A field robot needs the floor of its electronics bay, 20 a year. It lies between two side plates 184 mm apart, with room from y −337 to 377 (origin at the robot's centre, y forward). The side plates have 4.5 mm holes at y −260, −110, 110 and 320, 4 mm above the floor's underside.

Ten boxes with 2 mm lugs stand on it, each on two M4 x 8 screws: wheel drives at x ±44, y ±168 and ±262; computer at x 0, y 45 and 155; inertial unit at x 0, y ±23; contactor at x 58, y −35 and 25; timer at x −60, y −10 and 34; chopper at x 58 and converter at x −30, both at y 275 and 341. Six M3 standoffs stand at x −75, 14 and 75, y −150 and −60. Battery leads rise through a 26 mm grommet at x −52, y −30. The boxes weigh 3 kg and jolt at 3 g. Mud hits the underside.

The load is small, about 90 N, so the screws set the thickness. The side plates' screws go into the long edges: an M4 thread in an 8 mm edge leaves 2 mm of metal above and below it. I tap these holes 14 mm deep. From above, an M4 x 8 under a 2 mm lug gets 6 mm of thread in the same plate, so no nuts are needed underneath, in the mud.

The outline is a plain rectangle, 184 x 692 mm, from y −332 to 360, with 2 mm corners. 6061-T6 taps well and is cut by laser; a jig places the drilled and tapped holes, including the eight in the edges. All face holes go right through, so chips fall out. The 26 mm grommet hole is cut with the outline. Black paint protects the underside.

CAD program (OpenSCAD, mm):

```openscad
// Floor plate.

$fn = 96;
eps = 0.01;

BAY = 92;
WALL_T = 8;
CHASSIS_FRONT = 360;
FLOOR_REAR = -332;
CORNER_R = 2;

// Bought boxes: x, y, width, length, height
DRIVES = [for (y = [-215, 215], x = [-44, 44]) [x, y, 70, 84, 28]];
COMPUTER = [0, 100, 150, 100, 55];
IMU = [0, 0, 36, 36, 16];
CONTACTOR = [58, -5, 50, 50, 58];
LOGIC_SUPPLY = [-30, 308, 110, 56, 30];
STOP_TIMER = [-60, 12, 24, 34, 45];
CHOPPER = [58, 308, 56, 56, 45];
POWER_AT = [0, -105];
POWER_W = 160;
POWER_L = 100;
BATTERY_PORT = [-52, -30];
PORT_D = 26;
BOTH = [-1, 1];

BOX_THREAD_D = 4;
POWER_THREAD_D = 3;
SIDE_THREAD_D = 4;
SIDE_THREAD_DEPTH = 14;

// The two screw places of a bought box.
function lugs_of(box) = [for (s = BOTH) [box[0], box[1] + s * (box[3] / 2 + 5)]];

FLOOR_SCREW_YS = [-260, -110, 110, 320];
POWER_SPOTS = [for (x = [5 - POWER_W / 2, 14, POWER_W / 2 - 5], y = BOTH) [x, y * (POWER_L / 2 - 5)]];
FLOOR_BOXES = concat(DRIVES, [COMPUTER, IMU, CONTACTOR, LOGIC_SUPPLY, STOP_TIMER, CHOPPER]);

module outline() {
    offset(r = CORNER_R)
        offset(delta = -CORNER_R)
            translate([-BAY, FLOOR_REAR])
                square([2 * BAY, CHASSIS_FRONT - FLOOR_REAR]);
}

module pierce(spots, d) {
    for (spot = spots)
        translate([spot[0], spot[1], -eps])
            cylinder(d = d, h = WALL_T + 2 * eps);
}

module side_threads() {
    for (s = BOTH, y = FLOOR_SCREW_YS)
        translate([s * (BAY + eps), y, WALL_T / 2])
            rotate([0, -s * 90, 0])
                cylinder(d = SIDE_THREAD_D, h = SIDE_THREAD_DEPTH + eps);
}

difference() {
    linear_extrude(WALL_T) outline();
    pierce([BATTERY_PORT], PORT_D);
    pierce([for (box = FLOOR_BOXES) each lugs_of(box)], BOX_THREAD_D);
    pierce([for (spot = POWER_SPOTS) POWER_AT + spot], POWER_THREAD_D);
    side_threads();
}
```
